The neck of a robot's camera head holds the turning spindle upright in the rain (IP55), with 8 kg of head 156 mm above its foot and 3 g shocks. From the foot's underside on the pan axis, two 35 × 62 × 14 mm ball bearings sit with their lower faces 3 and 46 mm up, a 40 × 55 × 7 mm lip seal ends at 70 mm, and a plate below offers a 3 mm high spigot for the 62 mm bore and four M5 screws on a 73 mm circle at 20, 160, 230 and 310 degrees. A roof with an 88.8 mm hole ends 11 mm up, where a V-ring for 83 to 88 mm shafts, 9 mm wide when fitted, needs a stop behind it; a turning rain cover of 78 mm bore hangs down to 55 mm, an M8 vent must reach the space between the bearings, and 50 necks are needed a year.

The two bearings must share one axis, so their bore is turned in one chucking from 6061-T6 bar. A 3 g side shock on 8 kg is 235 N; with bearing centres 43 mm apart, the upper one carries 235 × 146/43 = 0.8 kN, which is light work for its size.

The 62 mm bore runs from the foot up to 60 mm. There a 52 mm shoulder stops the upper bearing, and the 55 mm seal seat follows. The lower end stays open, so both bearings go in from below and the plate's spigot centres the same bore.

Outside, the foot is 84 mm across: it suits the V-ring and leaves about 3 mm of metal on each side of the M5 threads. From 20 to 52 mm the body is an 80 mm square with corners turned to 106 mm, whose undersides back the V-ring; at the flats nothing does. One flat takes the vent, 36 mm up. A 72 mm neck above leaves 3 mm all round inside the rain cover.

The part in CadQuery (millimetres):

```python
"""Pan base."""

import math
import cadquery as cq

PITCH = {3: 0.5, 4: 0.7, 5: 0.8, 6: 1, 8: 1.25, 10: 1.5}  # ISO 261, coarse
TAP_DRILL = {3: 2.5, 4: 3.3, 5: 4.2, 6: 5, 8: 6.8, 10: 8.5}
LEAD_IN = 0.5
PRESS = 0.01  # interference at a bearing: k6 under the inner ring, M7 round the outer, so the bearings have C3 clearance
SEAL_W = 7
PAN_SPIGOT_H = 3
BASE_FOOT_D, BASE_BLOCK, BASE_CORNER_D, BASE_BLOCK_Z, BASE_TOP_D, BASE_H = 84, 80, 106, (20, 52), 72, 70
BASE_PCD, BASE_ANGLES, BASE_THREAD = 73, (20, 160, 230, 310), 12
BREATHER_Z = 36
PAN_BEARING_OD = 62
PAN_BEARING_W = 14
PAN_BEARING_AT = (PAN_SPIGOT_H, 46)
PAN_BEARING_BORE = PAN_BEARING_OD - PRESS
PAN_SEAL_OD = 55
PAN_SHOULDER_BORE = 52


def polar(radius, angle):
    return radius * math.cos(math.radians(angle)), radius * math.sin(math.radians(angle))


def broken(profile):
    """A half section (radius, z); a corner with a third number is chamfered by it."""
    points = []
    for before, point, after in zip([profile[-1], *profile], profile, [*profile[1:], profile[0]]):
        for other in (before, after) if len(point) == 3 else ():
            share = point[2] / math.dist(point[:2], other[:2])
            points.append((point[0] + (other[0] - point[0]) * share, point[1] + (other[1] - point[1]) * share))
        if len(point) == 2:
            points.append(point)
    return points


def drill_depth(size, depth):
    return depth + 3 * PITCH[size]


def tapped(spots, size, face, depth):
    """Blind threads from the face at that height: down the plane's normal, or up it if depth is negative."""
    plane = cq.Workplane("XY", origin=(0, 0, face))
    threads = plane.pushPoints(spots).circle(size / 2).extrude(-depth)
    drills = plane.pushPoints(spots).circle(TAP_DRILL[size] / 2).extrude(-math.copysign(drill_depth(size, abs(depth)), depth))
    return threads.union(drills)


PAN_BORE_TOP = PAN_BEARING_AT[1] + PAN_BEARING_W
PAN_BASE = [(PAN_BEARING_BORE / 2, 0, LEAD_IN), (BASE_FOOT_D / 2, 0, LEAD_IN), (BASE_FOOT_D / 2, BASE_BLOCK_Z[0]), (BASE_CORNER_D / 2, BASE_BLOCK_Z[0], 2),
            (BASE_CORNER_D / 2, BASE_BLOCK_Z[1], 2), (BASE_TOP_D / 2, BASE_BLOCK_Z[1]), (BASE_TOP_D / 2, BASE_H, 1), (PAN_SEAL_OD / 2, BASE_H, LEAD_IN),
            (PAN_SEAL_OD / 2, BASE_H - SEAL_W), (PAN_SHOULDER_BORE / 2, BASE_H - SEAL_W), (PAN_SHOULDER_BORE / 2, PAN_BORE_TOP), (PAN_BEARING_BORE / 2, PAN_BORE_TOP)]
BASE_SCREWS = [polar(BASE_PCD / 2, a) for a in BASE_ANGLES]


def make_pan_base():
    """The neck: it holds both pan bearings and the seal. Its middle is milled square."""
    base = cq.Workplane("XZ").polyline(broken(PAN_BASE)).close().revolve(360, (0, 0), (0, 1))
    milled = (
        cq.Workplane("XY", origin=(0, 0, BASE_BLOCK_Z[0] - 1))
        .circle(BASE_CORNER_D)
        .rect(BASE_BLOCK, BASE_BLOCK)
        .extrude(BASE_H)
    )
    breather = (
        cq.Workplane("YZ", origin=(-BASE_BLOCK / 2, 0, 0))
        .center(0, BREATHER_Z)
        .circle(8 / 2)
        .extrude(BASE_BLOCK / 2)
    )
    return base.cut(milled).cut(tapped(BASE_SCREWS, 5, 0, -BASE_THREAD)).cut(breather)


result = make_pan_base()
```
